- What it does: covers the top of an outrunner motor's turning bell against falling spray, and helps to cool the windings. It turns with the bell at up to 3,900 rpm.
- Datum: the top of the bell's central boss, 46 mm across.
- The bell's plate lies 5.5 mm below the datum, is 121 mm across, and has air windows between radii 28 and 52.
- Four posts stand on the plate at radius 48, 90° apart, with their tops 2.5 mm below the datum. Two opposite ones are tapped M3.
- A propeller hub, 44 mm wide, lies on the boss at datum height and reaches over the other two posts.
- Warm windings below, crop chemicals and sun above.
- 8,000 a year.

The posts and the hub leave exactly 2.5 mm, so the cover is a 2.5 mm disc with a 46.8 mm hole round the boss. Two sunk M3 screws hold it on the tapped posts, and the hub keeps it down over the other pair.

It is 143 mm across, 11 mm wider than the bell all round, so drops fall clear of the magnet ring. A rim hangs 5 mm from the top face and stiffens the edge.

Underneath, twelve radial vanes, 1.5 mm thick and 2.5 mm high, run from radius 30 to 62. They stop 0.5 mm above the plate, draw air up through the windows and throw it out over the bell's edge.

PA6-GF30 stands the heat, and moulding gives disc and vanes together in a plain two-part tool. Spinning hardly loads it: at 29 m/s the rim sees 1,360 × 29² = 1.1 MPa.

CAD program (OpenSCAD, mm):

```openscad
// Motor cover. It turns with the bell; its vanes draw air up through the windings. Two screws and the blade hub hold it on four posts.
// The datum, the top of the bell's boss, lies at z = 75, and z points up.

$fn = 240;
eps = 0.01;

CLEARANCE = 3.4;      // M3
SUNK_HEAD_D = 6.72;   // M3, ISO 10642
BELL_TOP = 75;
BELL_BOSS_D = 46;
COVER_D = 143;
COVER_WALL = 2.5;
COVER_SCREW_R = 48;
COVER_LOW = 70;

under = BELL_TOP - COVER_WALL;
low = COVER_LOW;

rim_lean = 0.15;      // the skirt's outside leans in by this much at the top
rim_r = 1;

// The wall and its skirt, with a rounded upper rim.
module shell() {
    lean = atan(rim_lean / (BELL_TOP - low));
    rim_x = COVER_D / 2 - rim_lean - rim_r * (1 - sin(lean)) / cos(lean);
    steps = 16;
    rotate_extrude()
        polygon([
            [BELL_BOSS_D / 2 + 0.4, under],
            [COVER_D / 2 - 2, under],
            [COVER_D / 2 - 1.9, low],
            [COVER_D / 2, low],
            for (k = [0 : steps])
                let (a = lean + (90 - lean) * k / steps)
                    [rim_x + rim_r * cos(a), BELL_TOP - rim_r + rim_r * sin(a)],
            [BELL_BOSS_D / 2 + 0.4, BELL_TOP]
        ]);
}

// A straight radial rib that hangs from the level root and narrows down to the level tip.
module rib(start, end, thick, root, tip, draft = 0.5) {
    run = end - start;
    inset = 2 * (root - tip) * tan(draft);
    outset = 2 * eps * tan(draft);
    translate([(start + end) / 2, 0, tip])
        linear_extrude(height = root - tip + eps,
                       scale = [(run + outset) / (run - inset), (thick + outset) / (thick - inset)])
            square([run - inset, thick - inset], center = true);
}

// A drilled and countersunk screw hole, down from the origin.
module screw_hole(d, depth, countersink) {
    translate([0, 0, -depth - eps])
        cylinder(d = d, h = depth + 2 + eps);
    wide = countersink / 2 + 0.5;
    translate([0, 0, 0.5 - wide])
        cylinder(r1 = 0, r2 = wide, h = wide);
}

difference() {
    union() {
        shell();
        for (k = [0 : 11])
            rotate([0, 0, 30 * k + 15])
                rib(30, 62, 1.5, under, low);
    }
    for (a = [0, 180])
        rotate([0, 0, a])
            translate([COVER_SCREW_R, 0, BELL_TOP])
                screw_hole(CLEARANCE, COVER_WALL, SUNK_HEAD_D);
}
```
